Join a motor to a gearbox, 60 sets a year. The gearbox has a flat pad with a centring recess, 80 mm across and 4 mm deep, and four M10 tapped holes on a 100 mm circle. The motor comes on a 22 mm plate with an 80 mm centring bore and holes on the same circle. The two faces must stand 88 mm apart, and between them turns a jaw coupling 55 mm across, which accepts shafts 0.2 mm out of line. Motor and brake weigh 41 kg, with their centre about 200 mm beyond the plate's near face, and hang from your part alone. The torque is 25 N m at peak. The cart jolts over rail joints, in dusty air.

Alignment matters more than strength here. The hanging weight gives 400 N x 288 mm = 115 N m at the gearbox, under 1 MPa in a thick tube. So the shape comes from the coupling and the screws.

A length of S235 hollow bar, turned, makes a closed tube that keeps dust off the coupling. The bore of 64 mm leaves 4.5 mm round it. The outside is 122 mm, which leaves 5.5 mm beyond the four 11 mm holes on their 100 mm circle. Long screws pass from the motor's plate through these holes into the gearbox and clamp all three together.

Each end has a spigot of 79.97 mm, 3.5 mm long, so it centres without touching the bottom of the 4 mm recess. With 0.03 mm of play at each end, the fits can put the shafts out by 0.03 mm at most. The spigots are turned in two clampings, so the second must be clocked true to the first within 0.05 mm of run-out; that adds 0.025 mm, which makes 0.055 mm in all. Both ends are alike, so it cannot be fitted the wrong way round.

The model, in build123d:

```python
"""Motor lantern. It houses the jaw coupling; both ends are alike."""

import math
from build123d import *

SIDES = (-1, 1)
CLEAR = {3: 3.4, 4: 4.5, 5: 5.5, 6: 6.6, 8: 9, 10: 11, 12: 14.5}  # ISO 273 clearance holes
SLIDE_FIT = 0.03
INPUT_BODY, SECOND_BODY, THIRD_BODY, HOLLOW_BODY, EDGE_BREAK = 23.5, 26.5, (39, 34), (94, 88), 0.2  # shoulder diameters of the gearbox's shafts, whose edges are only broken; the lantern has none of them
PAD_PCD = 100
REGISTER_D = 80
PAD_SCREWS = [(i * PAD_PCD / 2 * math.cos(math.radians(45)), j * PAD_PCD / 2 * math.sin(math.radians(45))) for i in SIDES for j in SIDES]
LANTERN_D, LANTERN_BORE, LANTERN_L, LANTERN_SPIGOT = 122, 64, 88, 3.5


def half_section(points):
    """A turned outline, given as (diameter, z)."""
    with BuildSketch(Plane.XZ) as outline:
        Polygon(*[(d / 2, z) for d, z in points], align=None)
    return outline.sketch


def stepped(start, steps, lead=1):
    """A turned part's outside from its steps (diameter, z where it ends), with a chamfer on every outer corner."""
    points, before, z = [], 0, start
    for (d, end), (after, _) in zip(steps, [*steps[1:], (0, 0)]):
        edge = EDGE_BREAK if d in (INPUT_BODY, SECOND_BODY, *THIRD_BODY, *HOLLOW_BODY) else lead
        rise, fall = ((d - other) / 2 if d - other <= 1.5 * edge else min(edge, (d - other) / 4) for other in (before, after))
        points += [(d - 2 * rise, z), (d, z + rise)] if rise > 0.1 else [(d, z)]
        points += [(d, end - fall), (d - 2 * fall, end)] if fall > 0.1 else [(d, end)]
        before, z = d, end
    return [point for point, last in zip(points, [(0, 0), *points]) if math.dist(point, last) > 1e-6]


LANTERN_PILOT = REGISTER_D - SLIDE_FIT
LANTERN_OUTSIDE = stepped(-LANTERN_SPIGOT, [(LANTERN_PILOT, 0), (LANTERN_D, LANTERN_L), (LANTERN_PILOT, LANTERN_L + LANTERN_SPIGOT)], 0.5)

with BuildPart() as lantern:
    revolve(half_section([(LANTERN_BORE, -LANTERN_SPIGOT), *LANTERN_OUTSIDE, (LANTERN_BORE, LANTERN_L + LANTERN_SPIGOT)]), Axis.Z)
    with Locations(*PAD_SCREWS):
        Hole(CLEAR[10] / 2)

result = lantern.part
```
